Parcels 400 mm wide enter a robot over its open door and may arrive 5 mm off centre. This part sits on the door's left cheek and steers them in. Call a the distance from the hinge toward the tip, b the height off the hinge, square to the door's sheet, and c the distance from the robot's centre line.

- The cheek is 2 mm sheet from c 204 to 206. Its upper edge is at b 9 from a 10 to a 117; nearer the hinge an arm of the cheek rises to b 24.
- Fixed pin heads on the wall behind stand out to c 201.4 and must not catch a parcel.
- The parcel's underside rises from b 3.6 at a 40 to b 16.3 at a 95.
- A roller's 8 mm axle lies at a 108.5, b 5.5, in a cheek slot that opens upward. It must stay there.
- Two thin wires run from the axle's end to a hollow pin at the hinge.

The load is a push from a sliding 25 kg carton. We build 50 a year.

Three jobs meet here: steering the parcel, holding the axle, and covering the wires. A printed PA12 piece does all three, and cardboard slides on it.

The guiding face stands at c 201.2, just proud of the pin heads. From a 45 to a 100 it slopes back to c 205, so a parcel 5 mm aside still meets the slope and not an edge. It rises to b 18, above the parcel's underside. A notch lets the piece sit over the cheek's edge, and the cheek backs what lies below b 9 against the carton's push.

Toward the tip, a pad 2.8 mm thick lies flat on the cheek. It stays at or below b 15, so parcels pass over it. Its 8.2 mm slot is open at the bottom, so the piece is lowered over the axle and then keeps it in the cheek.

On its own, the end of the slope is too weak. From a 85.5 to a 100 it would be a free tongue, 8.8 mm high, 2 mm thick at its root and 1 mm at its tip, with nothing behind it and a gap of up to 1 mm between it and the pad. To swing one end of a 25 kg carton aside takes about 0.4 x 0.3 (friction) x 245 N = 30 N. At a 95 that would bend the root to 30 x 9.5 / 5.9 = 48 MPa, about where printed PA12 breaks.

So a filling joins the tongue to the pad, from b 9.2 up to about 0.5 mm under the parcel, which is b 17 at a 100. From there it falls to b 15 at a 104, so a sagging carton rides up on it and doesn't catch. Only a low rim of the slope still stands free. A carton's edge crushes at about 6 N/mm, which spreads the 30 N over 5 mm. On the last 5 mm the rim is 1.17 mm thick on average, and the push, 1.02 mm above the filling, bends it to 30 x 1.02 / 1.14 = 27 MPa. The pad, 2.8 mm thick, takes the push down to the cheek: over 15 mm of its length that is 30 x 8.2 / 19.6 = 13 MPa. The ramp on the right cheek takes the same push, and its designer is asked for the same filling.

A groove 4 mm wide and 1.9 mm deep runs on the hidden side from the axle to the hinge. It leaves 0.9 mm of plastic over the wires.

The model, in build123d:

```python
"""Ramp left. The roller's two wires run in its groove to the hollow hinge pin.
In the brief's terms x is -c, y is b and z is a."""

from functools import cache
from build123d import *

GLUE_GAP = 0.2
SHEET = 2
DOOR_W = 414
DOOR_Y = 2
DOOR_GAP = 1
LINER_X = DOOR_W / 2
LEAF_X = LINER_X - DOOR_GAP
GUIDE = (390, 10, 5.8)
SHAFT_D = 8
HINGE = (13, 298)
BRIDGE_AT = (5.5, 108.5)
LEAD_RAMP, LEAD_TOP = (45, 100), 18  # on the door's cheeks: they centre a parcel that comes up to 5 mm aside
HEEL_W = 9


def slab(xs, ys, zs, mode=Mode.ADD):
    with Locations((sum(xs) / 2, sum(ys) / 2, sum(zs) / 2)):
        Box(*(abs(b - a) for a, b in (xs, ys, zs)), mode=mode)


LOWER_SKIN = DOOR_Y - HINGE[0]
CHEEK_X, GUIDE_X = LEAF_X - SHEET, LINER_X - GUIDE[2]


@cache
def make_ramp_right():
    """Bonded on a cheek of the door: it leads the parcel in past the pin heads, and keeps the roller's axle in its slot. Its origin lies on the hinge."""
    (full, tip), back, (axle_y, axle_z) = LEAD_RAMP, LOWER_SKIN + 2 * SHEET + 0.5, BRIDGE_AT
    with BuildPart() as ramp:
        with BuildSketch(Plane.YZ.offset(GUIDE_X)):
            Polygon((back, 10), (HEEL_W, 10), (LEAD_TOP, 20), (LEAD_TOP, tip), (back, tip), align=None)
        extrude(amount=LEAF_X - GUIDE_X)
        with BuildSketch(Plane.XZ):
            Polygon((GUIDE_X, full), (LEAF_X - 1, tip), (GUIDE_X, tip), align=None)
        extrude(amount=LEAD_TOP, both=True, mode=Mode.SUBTRACT)
        slab((CHEEK_X, LEAF_X), (back, HEEL_W + GLUE_GAP), (0, tip), Mode.SUBTRACT)
        with BuildSketch(Plane.YZ.offset(CHEEK_X)):  # joins the slope's thin end to the pad, 0.5 below the parcel
            Polygon((HEEL_W + GLUE_GAP, tip - 20), (12.3, tip - 20), (17, tip), (15, tip + 4), (HEEL_W + GLUE_GAP, tip + 4), align=None)
        extrude(amount=SHEET)
        with BuildSketch(Plane.YZ.offset(GUIDE_X)):  # lies below the parcel
            Polygon((back, full - 5), (2, full - 5), (15, tip - 5), (15, axle_z + 12), (back, axle_z + 12), align=None)
            SlotCenterPoint((back, axle_z), (axle_y, axle_z), SHAFT_D + 0.2, mode=Mode.SUBTRACT)
        extrude(amount=CHEEK_X - GUIDE_X)
    return ramp.part


with BuildPart() as ramp:
    mirror(make_ramp_right(), Plane.YZ)
    slab((-CHEEK_X, -GUIDE_X), (-5, 5), (-4, 10))
    with BuildSketch(Plane.YZ.offset(-CHEEK_X)):
        SlotCenterPoint(Vector(BRIDGE_AT) / 2, BRIDGE_AT, 4)
    extrude(amount=1.9, mode=Mode.SUBTRACT)

result = ramp.part
```
